Between the iron housing of a dividing head and its front spindle bearing goes a carrier. Distances are along the spindle, forward from the tilt axis.

- Housing: 67 mm bore, open at its front face at 30 mm; three M4 holes at 37.5 mm radius.
- Bearing cup: 62 mm outside, 14 mm wide, its back at 20 mm. Thrust pushes the cup rearward.
- The worm wheel's hub, 42 mm in diameter, passes through behind the bearing.
- The spindle's flange, 63 mm in diameter, turns from 39 to 45 mm.
- An index plate turns with it, its back at 40 mm. A 67 mm recess in that back reaches to 45 mm.
- A 10 mm pin slides forward past the carrier, 48 mm from the spindle axis.
- Radial load about 1.44 kN.
- Chips and coolant must be kept from the bearing without rubbing.
- 2,000 a year.

One turned ring locates the bearing and shields it. C45 is strong enough unhardened, since the cup does not turn in it.

A 66.95 mm spigot centres the ring in the housing. The cup's bore is 61.975 mm, a light press. Behind it a 3 mm lip, open to 56 mm, takes the rearward thrust and clears the wheel's hub.

The flange is 85 mm across and 7 mm thick. Its rim is at 42.5 mm radius, 0.5 mm inside the sliding pin. The screw heads sink 4 mm into it, so nothing stands up toward the index plate, which turns 3 mm in front.

A thin collar, 63.5 mm inside and 66.5 mm outside, runs forward to 44 mm. It leaves 0.25 mm to the spindle's flange and 0.25 mm to the plate's recess. Chips must turn back on themselves to get in, and nothing rubs. A direct coolant jet could still pass.

The part in OpenSCAD (millimetres):

```openscad
// Bearing seat.

$fn = 192;
eps = 0.01;

RUN = 0.05;

FACE = 30;
BEARING_OD = 62;
BEARING_AT = 20;
CUP_SEAT_D = BEARING_OD - 0.025;
FLANGE_D = 63;
FLANGE_END = 45;
CAVITY_D = 67;
SEAT_D = 85;
SEAT_END = 37;
SEAT_LIP = 3;
SEAT_CIRCLE = 37.5;
// the seat's collar runs between the spindle's flange and the index plate as a labyrinth
MAZE_GAP = 0.25;
MAZE_W = 1.5;
MAZE_END = FLANGE_END - 1;
MAZE_ID = FLANGE_D + 2 * MAZE_GAP;
MAZE_OD = MAZE_ID + 2 * MAZE_W;
CHAMFER = 0.5;

module ring(radius, count, z, start = 0) {
    for (k = [0 : count - 1])
        rotate([0, 0, start + 360 * k / count])
            translate([radius, 0, z])
                children();
}

module drilled(d, depth) {
    translate([0, 0, -depth])
        cylinder(d = d, h = depth + 0.5);
}

// Half section: radius along x, height along y
module profile() {
    bottom = BEARING_AT - SEAT_LIP;
    outer = (CAVITY_D - RUN) / 2;
    polygon([
        // outside, going up
        [outer - CHAMFER, bottom],
        [outer, bottom + CHAMFER],
        [outer, FACE],
        [SEAT_D / 2, FACE],
        [SEAT_D / 2, SEAT_END - CHAMFER],
        [SEAT_D / 2 - CHAMFER, SEAT_END],
        [MAZE_OD / 2, SEAT_END],
        [MAZE_OD / 2, MAZE_END],
        // bore, going down
        [MAZE_ID / 2, MAZE_END],
        [MAZE_ID / 2, SEAT_END],
        [CUP_SEAT_D / 2 + CHAMFER, SEAT_END],
        [CUP_SEAT_D / 2, SEAT_END - CHAMFER],
        [CUP_SEAT_D / 2, BEARING_AT],
        [(BEARING_OD - 6) / 2, BEARING_AT],
        [(BEARING_OD - 6) / 2, bottom]
    ]);
}

module seat() {
    difference() {
        rotate_extrude() profile();
        ring(SEAT_CIRCLE, 3, SEAT_END, 180) {
            drilled(4.5, SEAT_END - FACE + eps);
            drilled(7.5, 4);
        }
    }
}

seat();
```
